This cap holds one 160 mm journal of a dividing head's tilting body down in its base: clamped, it must help to resist a tilting moment of 106 Nm, and eased, it must let the body swing. The base's joint face is level with the tilt axis and has M10 threads 101 mm to each side of it, 71 mm from the head's middle plane, for bolts that pull 12.5 kN each; the body's 176 mm band ends in a shoulder 59.5 mm from that plane, a flange on the body passes at 88 mm, and a chuck plate sweeps round the tilt axis at 122 mm radius. It works under chips and coolant, and 600 are needed a year.

To clamp, the cap must pull down on the journal before it meets the base, so its ends stop 0.8 mm above the joint. The bolts stand 21 mm outside the journal and bend the cap at every tightening, which is why it is ductile iron. It is sand cast, parted at half its width with 1.5° draft, and milled.

The band is 13.5 mm thick over a seat 25 mm wide. Taken as a belt, it has a direct tension of about 12,500 / (13.5 × 25) = 37 MPa, with bending on top. At friction 0.12, cap and base seat together hold 2 × 0.12 × 25,000 × 0.08 = 480 Nm.

A step of 180 mm diameter, 2 mm deep, gives the body's band room and faces its shoulder. The ears are 33 mm high under the washers, with 11 mm holes and 20 mm faced seats. Their corners stay within 117 mm of the tilt axis, so the chuck plate clears them by at least 5 mm.

The part in CadQuery (millimetres):

```python
"""Strap. The tilt axis is z and +x is up, with the joint face at x = 0; z = 0 is at half the strap's width, 71 mm from the head's middle plane."""

import cadquery as cq

DRAFT = 1
BLEND = 3
SIDE = 85
CHEEK_IN = 57.5
THRUST = 59.5
JOURNAL_D = 160
GROOVE_R = 90
STRAP_R = 93.5
EAR_X = 34
EAR_Y = 111.5
SPLIT = 0.8
BOLT_Y = 101

STRAP_W, BOLT_Z = SIDE - CHEEK_IN - 0.5, (SIDE + CHEEK_IN - 0.5) / 2

outline = (
    cq.Sketch()
    .circle(STRAP_R)
    .rect(2 * EAR_X + 3, 2 * EAR_Y)
    .clean()
    .vertices(cq.selectors.BoxSelector((-EAR_X - 5, -EAR_Y - 5, -1), (EAR_X + 5, EAR_Y + 5, 1)))
    .fillet(BLEND + 1)
    .reset()
)

# Parted at half its width; +z faces the head's middle plane.
strap = (
    cq.Workplane("XY")
    .placeSketch(outline)
    .extrude(STRAP_W / 2, taper=DRAFT + 0.5)
    .faces(">Z")
    .edges()
    .fillet(2)
    .mirror("XY", union=True)
)

joint = cq.Workplane("YZ", origin=(SPLIT, 0, 0)).rect(300, 300).extrude(-100)
seat = cq.Workplane("XY", origin=(0, 0, -20)).circle(JOURNAL_D / 2).extrude(BOLT_Z - THRUST + 20)
groove = cq.Workplane("XY", origin=(0, 0, BOLT_Z - THRUST)).circle(GROOVE_R).extrude(10)
strap = strap.cut(joint).cut(seat).cut(groove)

bolts = [(-BOLT_Y, 0), (BOLT_Y, 0)]
bolt_holes = cq.Workplane("YZ").pushPoints(bolts).circle(11 / 2).extrude(EAR_X)
spotfaces = cq.Workplane("YZ", origin=(EAR_X, 0, 0)).pushPoints(bolts).circle(20 / 2).extrude(60 - EAR_X)

result = strap.cut(bolt_holes).cut(spotfaces)
```
